Inside a robot's arm a ball bearing, 45 × 68 × 12, locates a long drive tube. Its outer ring lies flush in an aluminium casting and must not creep out toward the rear.

What the part has to do and fit:

- Hold the outer ring against 100 N along the axis.
- Stay off the bearing's seal and inner ring, which turn or flex. The outer ring's face begins at about 61 mm diameter.
- Let a turning pulley hub of 52 mm diameter pass through.
- Use the casting's four M5 threads, evenly spaced on an 82 mm circle.
- Lie in a round recess of 98 mm. A pulley flange of 67.5 mm diameter turns 7 mm behind the bearing's face.
- Dry, closed space with some belt dust.
- 800 a year.

A flat ring does it. The bearing is flush with the casting, so no step or spigot is needed, and the part can be cut by laser from 2 mm DC01 sheet, tumbled and zinc plated.

The hole is 62 mm. It covers the outer 3 mm of the 68 mm bearing, which is outer ring only, and leaves 5 mm round the pulley hub.

The outside is 94 mm. That drops into the 98 mm recess with 2 mm to spare and puts 3.25 mm of metal outside the four 5.5 mm screw holes.

Two millimetres are stiff enough: each screw takes 25 N at a lever of about 8.5 mm, or 213 N mm. A 20 mm wide strip, with 13.3 mm³, then sees 16 MPa. The thin ring also stays 5 mm away from the pulley flange.

The part in CadQuery (millimetres):

```python
"""Bearing retainer."""

import cadquery as cq

METRIC = {5: {"clear": 5.5}}  # ISO 273
BEARING = {"61909": (45, 68, 12)}
RETAINER_D, RETAINER_PCD, RETAINER_T = 94, 82, 2

result = (
    cq.Workplane("XY")
    .circle(RETAINER_D / 2)
    .circle((BEARING["61909"][1] - 6) / 2)
    .extrude(RETAINER_T)
    .cut(
        cq.Workplane("XY")
        .polarArray(RETAINER_PCD / 2, 45, 360, 4)
        .circle(METRIC[5]["clear"] / 2)
        .extrude(RETAINER_T)
    )
)
```
